Under the base plate of a small indoor robot, this part holds the pivot of a sprung drive wheel, which swings 3.6 degrees each way. The plate's underside is 70 mm above the floor and has four M6 threads, 26 apart across the robot and 22 along it; centred under them, 42 mm above the floor, lies a 12 mm pin across the robot, on which a 22 mm tube turns between two flanged bushes, 52 mm over their flanges. The tyre runs 130 mm behind the pin and 28 mm outside the middle of the threads, and brings up to 264 N upward, 107 N along and 100 N sideways. The part may hang no lower than 15 mm above the floor, which is mopped daily; 300 are needed a year.

The pin needs support at both ends, close to the bushes, and a flat face to bolt up. A U of 4 mm steel does that in one piece: laser-cut, bent twice and zinc-plated against mop water.

I make it 52.6 mm wide inside, which leaves 0.6 mm for the bushes' flanges. Bending can't line up two holes well enough for a pin, so both eyes are reamed together afterwards.

The legs are 40 mm wide and end in a 20 mm radius round the pin, 22 mm above the floor. Sideways load bends them in their weak direction. If one leg took all 100 N, 24 mm below the floor of the U, that would be 2.4 N m on 107 mm³, or 22 N/mm². Along the robot they stand on edge and are far stiffer. The four 6.6 mm holes lie between the legs, and the screws go in before the arm.

The part in OpenSCAD (millimetres):

```openscad
// Clevis, drawn upside down: the face that is bolted to the base plate lies at z = 0, and the legs point up. x runs across the robot.

$fn = 96;
eps = 0.01;

BASE_Z = 70;
PIVOT_Z = 42;
PIN_D = 12;
CLEVIS_T = 4;
CLEVIS_IN = 52.6;
CLEVIS_W = 40;
CLEVIS_PITCH = [26, 22];
SIDES = [1, -1];  // left, right

pin = BASE_Z - PIVOT_Z;

module grid(pitch) {
    for (sx = SIDES, sy = SIDES)
        translate([sx * pitch[0] / 2, sy * pitch[1] / 2]) children();
}

module rounded(width, height, radius) {
    offset(r = radius) offset(delta = -radius)
        translate([-width / 2, 0]) square([width, height]);
}

// A strip bent into a U, with an inner radius of one thickness.
module bent(inside, height, thickness, width) {
    rotate([90, 0, 0])
        linear_extrude(width, center = true)
            difference() {
                rounded(inside + 2 * thickness, height, 2 * thickness);
                translate([0, thickness]) rounded(inside, height, thickness);
            }
}

module side_profile() {
    difference() {
        union() {
            square([CLEVIS_W, 2 * pin], center = true);
            translate([0, pin]) circle(d = CLEVIS_W);
        }
        translate([0, pin]) circle(d = PIN_D);
    }
}

module clevis() {
    difference() {
        intersection() {
            bent(CLEVIS_IN, pin + CLEVIS_W, CLEVIS_T, CLEVIS_W + 2 * eps);
            rotate([90, 0, 90])
                linear_extrude(2 * CLEVIS_IN, center = true) side_profile();
        }
        grid(CLEVIS_PITCH)
            cylinder(r = 3.3, h = 3 * CLEVIS_T, center = true);
    }
}

clevis();
```
